We need a small flush door in the front cover of an outdoor cabinet. Residents open it to reach a breaker handle.

Dimensions run sideways from the hinge axis toward the free edge, up from the opening's lower edge, and back from the cover's face.

- Opening: from 1.5 mm beyond the axis to 359 mm, and 235 mm high.
- Hinges: barrels 7.2 mm across and 35 long, centred 42.5 and 203.5 mm up, with the axis 0.6 mm in front of the face. Their leaves lie on the door's back.
- Sill: 1.5 mm back, reaching 6 mm up. The door shuts on it.
- Catch: 2.5 mm thick, 347.5 mm out, pivoted 101 mm up and 30 back. Its hook hangs 4.5 mm below the pivot. Lifted, it fills 0.8 to 26.6 mm above the pivot and must pass through the door.
- A rain gutter behind the free edge is 16 mm deep.
- Pull: a raised tab 19 mm wide, spot-welded to the door's face at its free edge, centred 57.5 mm up.
- Drip hood: over the whole opening. Its lower edge hangs 232.5 mm up and about 12 mm in front of the face, and the door swings out under it.
- Opens by hand, at least 110°. Rain, up to 40 °C.
- 1,200 a year.

The sill lies 1.5 mm behind the cover's face, so a door of 1.5 mm sheet rests on it and ends flush. Galvanised steel, laser-cut, bent once and powder-coated, suits the rain and needs no special tool.

The plate is 354.5 × 230 mm. That leaves 3 mm at each side, 1 below and 4 above, and the door still overlaps the sill by 5 mm. Its top passes 1.5 mm under the drip hood's edge.

The catch holds the door near its free edge, so that edge is folded back 12 mm for stiffness. The fold stays about 4 mm off the gutter's floor. It stops 9 mm short of the door's top and bottom, with a small relief at each end.

The catch passes through a slot 4 × 28.5 mm. Its lower end lies 0.5 mm below the pivot, so the dropped hook bites 4 mm below the slot's edge. Lifted, the catch clears both ends.

Two notches, 41 mm long, clear the hinge barrels. The shallow dimples beside them are left by the spot welds of the hinge leaves.

The part in CadQuery (millimetres):

```python
"""Door."""

import math
import cadquery as cq

COVER_T = 1.5
DOOR_X, DOOR_Z = (-283, 71.5), (830, 1060)
HINGE_X = 73
HINGE_Z = (871.5, 1032.5)
KNUCKLE_R = 2.1
HINGE_L = 35
CATCH_X, CATCH_Z, CATCH_T, CATCH_SLOT = -274.5, 930, 2.5, 28.5
DOOR_LIP, DOOR_LIP_END, DOOR_RELIEF = 12, 9, (4, 6)
SPOT_D, SPOT_DEEP = 6, 0.2  # the dimple that a spot weld leaves
LEAF_SPOTS = [(-12, h - DOOR_Z[0]) for z in HINGE_Z for h in (z - 9, z + 9)]


def make_door():
    """Flush door with a stiffened free edge.

    Its origin is on its face at its lower edge, 0.6 behind the hinge axis and 1 above the opening's lower edge.
    X runs from the free edge toward the hinges, Y up and Z out to the front.
    The X and Z places in the constants count from the cabinet's middle and from its lower cover's lower edge.
    """
    left, right = (x - HINGE_X for x in DOOR_X)
    high = DOOR_Z[1] - DOOR_Z[0]

    relief = (
        cq.Workplane("XY")
        .box(DOOR_RELIEF[0], high - 2 * DOOR_RELIEF[1], COVER_T, centered=False)
        .translate((left, DOOR_RELIEF[1], -COVER_T))
    )

    # the inner bend radius is one thickness
    lip = (
        cq.Workplane("XZ", origin=(0, high - DOOR_LIP_END, 0))
        .moveTo(left, -DOOR_LIP)
        .lineTo(left, -2 * COVER_T)
        .tangentArcPoint((left + 2 * COVER_T, 0), relative=False)
        .lineTo(left + 10, 0)
        .lineTo(left + 10, -COVER_T)
        .lineTo(left + 2 * COVER_T, -COVER_T)
        .tangentArcPoint((left + COVER_T, -2 * COVER_T), relative=False)
        .lineTo(left + COVER_T, -DOOR_LIP)
        .close()
        .extrude(high - 2 * DOOR_LIP_END)
    )

    slot = CATCH_Z - DOOR_Z[0] - 0.5
    door = (
        cq.Workplane("XY")
        .box(right - left, high, COVER_T, centered=False)
        .translate((left, 0, -COVER_T))
        .cut(relief)
        .union(lip)
        .pushPoints([(CATCH_X - HINGE_X, slot + CATCH_SLOT / 2)])
        .rect(CATCH_T + 1.5, CATCH_SLOT)
        .cutThruAll()
        .pushPoints([(0, z - DOOR_Z[0]) for z in HINGE_Z])
        .rect(2 * (KNUCKLE_R + COVER_T) + 1.4, HINGE_L + 6)
        .cutThruAll()
    )

    dimple = cq.Solid.makeCone(
        SPOT_D / 2,
        SPOT_D / 2 - SPOT_DEEP * math.tan(math.radians(75)),
        SPOT_DEEP,
        dir=cq.Vector(0, 0, -1),
    )
    dimples = cq.Workplane("XY").pushPoints(LEAF_SPOTS).eachpoint(lambda loc: dimple.moved(loc))
    for spot in dimples.vals():
        door = door.cut(cq.Workplane(obj=spot))
    return door


result = make_door()
```
